This housing holds the drives and switchgear of a stone saw. It hangs on the back of the machine's column, amid splashes, and must reach IP54 with its door shut.

Datum: the 60 mm cable hole in the column; x right and y up, seen from the door.

- Column threads: M10 at x ±215, y 75 and 695; M6 for an earth bar at x 98 and 202, y 0.
- Device panel: x ±230, y 50 to 720, its front 32 from the column. The deepest device is 170.
- Cable entry plate in the underside, 372 x 44, centred 120 from the column, with M4 screws 352 apart.
- Two hinges on the right side at y 70 and 630, each with an M6 screw 194 from the column.
- Four lugs, 30 x 30 x 8 with an M6 thread, are welded in afterwards: one behind each hinge screw, and two on the left wall at y 70 and 630, their fronts 214 from the column, for the screws that hold the door shut.
- The door carries a foam gasket and needs a plain, level rim all round.
- Contents about 30 kg. 60 a year.

Keeping water out with few seams leads to one sheet: a back with four walls bent up, and only the corners welded. In 2 mm S235 it measures 530 x 800 x 230.

The panel needs 460 x 670, so inside the walls 33 mm is left at each side and 98 at the bottom, where the cables turn toward the entry. In depth, 32 + 170 = 202 mm leaves 28 to the rim. All four walls end at one level, and their bare edges press into the door's gasket.

The cables enter from below, where rain and spray don't stand. The opening is 330 x 30, so the entry plate overlaps it by 21 mm at the ends and 7 at the sides. A 60 mm hole in the back continues the column's cable hole.

Four 11 mm holes let the panel's screws go on into the column, so the thin back carries little of the load. Two 6.6 mm holes serve the earth bar and two the hinges. All are laser-cut before bending.

CAD program (FreeCAD, mm):

```python
"""Cabinet. The origin is the middle of its back, on the column's face and 350 above the cable hole; x is right, y up and z toward the door."""

import math
from itertools import product as combinations

import FreeCAD as App
import Part
from FreeCAD import Vector

UP, RIGHT, FRONT = Vector(0, 0, 1), Vector(1, 0, 0), Vector(0, -1, 0)


def both(offset, centre=0):
    return centre - offset, centre + offset


def grid(*axes):
    """Every point from these coordinates; each is one number or several."""
    return [Vector(*p) for p in combinations(*(a if isinstance(a, (list, tuple)) else [a] for a in axes))]


CLEAR = {3: 3.4, 4: 4.5, 5: 5.5, 6: 6.6, 8: 9, 10: 11, 12: 13.5, 16: 17.5}
THIN = 2
SEAM = 0.4
CABINET = (530, 800, 230)
CABINET_HOLES, CABINET_PORT, PORT_D = grid(both(215), (-275, 345), THIN), Vector(0, -350, THIN), 60
DOOR_FIXING_Y = both(280)
HINGE_WALL_HOLES = grid(CABINET[0] / 2, DOOR_FIXING_Y, CABINET[2] - 36)
ENTRY, ENTRY_Z = (372, 44, 10), 120
ENTRY_HOLES = grid(both(176), -CABINET[1] / 2, ENTRY_Z)
EARTH_BAR_SPOT = (150, -350, THIN)
EARTH_SCREWS = grid(both(52, EARTH_BAR_SPOT[0]), EARTH_BAR_SPOT[1], THIN)


def holes(diameter, depth, points, way=UP):
    """Holes in a face that looks along way."""
    return [Part.makeCylinder(diameter / 2, depth, p, way * -1) for p in points]


def tablet(corner, length, thickness, height, radius):
    """A rectangle with round corners, standing in XZ and thick along y."""
    box = Part.makeBox(length, thickness, height, corner)
    corners = [e for e in box.Edges if abs(e.BoundBox.YLength - thickness) < 1e-3]
    return box.makeFillet(radius, corners)


def channel(half, floor, radius, depth, y):
    """One side of a bent sheet: down, across and up, with a round at each corner."""
    x, z = half - radius, floor + radius
    s = radius * math.sqrt(0.5)
    return [
        Part.LineSegment(Vector(-half, y, depth), Vector(-half, y, z)).toShape(),
        Part.Arc(Vector(-half, y, z), Vector(-x - s, y, z - s), Vector(-x, y, floor)).toShape(),
        Part.LineSegment(Vector(-x, y, floor), Vector(x, y, floor)).toShape(),
        Part.Arc(Vector(x, y, floor), Vector(x + s, y, z - s), Vector(half, y, z)).toShape(),
        Part.LineSegment(Vector(half, y, z), Vector(half, y, depth)).toShape(),
    ]


def bent(across, depth, sheet, y, width):
    """Sheet bent up at both sides with an inside radius at each corner, from y over its width."""
    half = across / 2
    outside = channel(half, 0, 2 * sheet, depth, y)
    inside = channel(half - sheet, sheet, sheet, depth, y)
    right = Part.LineSegment(Vector(half, y, depth), Vector(half - sheet, y, depth)).toShape()
    left = Part.LineSegment(Vector(sheet - half, y, depth), Vector(-half, y, depth)).toShape()
    section = Part.Face(Part.Wire(outside + [right] + inside[::-1] + [left]))
    return section.extrude(Vector(0, width, 0))


def pan(width, height, depth):
    """A sheet on z = 0 with its four edges bent up and meeting at the corners."""
    bend = 2 * THIN
    parts = []
    for turn, across, along in ((0, width, height), (90, height, width)):
        half = (across - THIN) / 2
        sides = [bent(across, depth, THIN, bend - along / 2, along - 2 * bend)]
        for x in both(half):
            sides.append(Part.makeBox(
                THIN, along - 2 * (THIN + SEAM), depth - bend - 1,
                Vector(x - THIN / 2, THIN + SEAM - along / 2, bend + 1)
            ))
        parts += [s.rotated(Vector(0, 0, 0), Vector(0, 0, 1), turn) for s in sides]
    return parts[0].multiFuse(parts[1:]).removeSplitter()


def make_cabinet():
    entry_length, entry_height = ENTRY[0] - 42, ENTRY[1] - 14
    cuts = holes(CLEAR[10], THIN, CABINET_HOLES)
    cuts += holes(PORT_D, THIN, [CABINET_PORT])
    cuts.append(tablet(
        Vector(-entry_length / 2, -CABINET[1] / 2, ENTRY_Z - entry_height / 2), entry_length, THIN, entry_height, 5
    ))
    cuts += holes(CLEAR[4], THIN, ENTRY_HOLES, FRONT)
    cuts += holes(CLEAR[6], THIN, EARTH_SCREWS)
    cuts += holes(CLEAR[6], THIN, HINGE_WALL_HOLES, RIGHT)
    return pan(*CABINET).cut(cuts)


result = make_cabinet()
Part.show(result)
```
